A small gearmotor swings the pulling forks of a storage crane through one pair of spur gears. Your part is the gear on the motor. All distances run along the motor shaft from the motor's mounting face.

The shaft is 12 mm thick and ends at 52 mm. From 20 mm on it has a flat, 5 mm from its axis. The motor is screwed to a plate that ends at 15 mm, and its screw heads reach 20 mm. The mating gear has module 2, 36 teeth and a 20 degree pressure angle. Its teeth lie from 37.5 to 53.5 mm, and its axis is 54 mm away.

The motor gives 5.5 N m in work, in both directions, and twice that at a stall. It must be possible to take the gear off without a puller. We need 12 a year.

The centre distance leaves 18 teeth: 54 = 2 × (18 + 36) / 2. At 20 degrees that is just enough to avoid undercut. The root circle is 31 mm, so 9.5 mm of steel remains round the 12 mm bore. The working tooth force is 5.5 / 0.018 = 306 N, which unhardened C45 carries easily.

The teeth are 16 mm wide, to match the other gear. A hub 26 mm across and 14 mm long reaches back toward the motor and starts at 23.5 mm, clear of the screw heads. Being smaller than the root circle, it lets the hob run out.

An M5 set screw in the hub presses on the shaft's flat. From the hub's surface to the flat is 8 mm, so a stock 8 mm screw ends flush. It comes off with one key. The price is that this screw carries the reversing torque; it needs threadlocker and is the first thing to inspect.

CAD program (build123d, mm):

```python
"""Hook pinion. z = 0 is the hub's end, 23.5 mm from the motor's mounting face; +z points away from the motor."""

import math
from build123d import *

X, Y, Z = Vector(1, 0, 0), Vector(0, 1, 0), Vector(0, 0, 1)
SIDES = (-1, 1)
CUT = Mode.SUBTRACT
MODULE = 2
PINION_TEETH = 18
BACKLASH = 0.2
GEAR_FACE = 16
HOOK_MOTOR_SHAFT = 12


def at(x=0, y=0, z=0, up=Z, side=None):
    """A place whose own z points along up and whose own x along side."""
    return Location(Plane((x, y, z), x_dir=side or (Y if abs(up.X) > 0.5 else X), z_dir=up))


def rods(d, starts, way, length, mode=Mode.ADD):
    with Locations(*[at(*start, way) for start in starts]):
        Cylinder(d / 2, length, align=(Align.CENTER, Align.CENTER, Align.MIN), mode=mode)


def drill(d, starts, way, depth):
    rods(d, starts, way, depth, CUT)


def involute_rim(teeth):
    """A spur gear's outline, 20 degrees, with a tooth on +x."""
    r = MODULE * teeth / 2
    base, root, tip = r * math.cos(math.radians(20)), r - 1.25 * MODULE, r + MODULE
    involute = lambda radius: math.tan(a := math.acos(min(base / radius, 1))) - a
    half = lambda radius: (math.pi * MODULE - BACKLASH) / 4 / r + involute(r) - involute(radius)
    point = lambda radius, angle: (radius * math.cos(angle), radius * math.sin(angle))
    radii, step = [base + (tip - base) * (k / 5) ** 2 for k in range(6)], 2 * math.pi / teeth
    with BuildSketch() as rim:
        with BuildLine():
            for a in (k * step for k in range(teeth)):
                for s in SIDES:
                    Line(point(root, a + s * half(base)), point(base, a + s * half(base)))
                    Spline(*[point(radius, a + s * half(radius)) for radius in radii])
                ThreePointArc(point(tip, a - half(tip)), point(tip, a), point(tip, a + half(tip)))
                ThreePointArc(point(root, a + half(base)), point(root, a + step / 2), point(root, a + step - half(base)))
        make_face()
    return rim.sketch


PINION_HUB = (26, 14)

d, long = PINION_HUB
with BuildPart() as pinion:
    extrude(Pos(0, 0, long) * involute_rim(PINION_TEETH), GEAR_FACE, Z)
    rods(d, [(0, 0, 0)], Z, long)
    drill(HOOK_MOTOR_SHAFT, [(0, 0, 0)], Z, long + GEAR_FACE)
    drill(5, [(0, d / 2, long / 2)], -Y, d / 2)

result = pinion.part
```
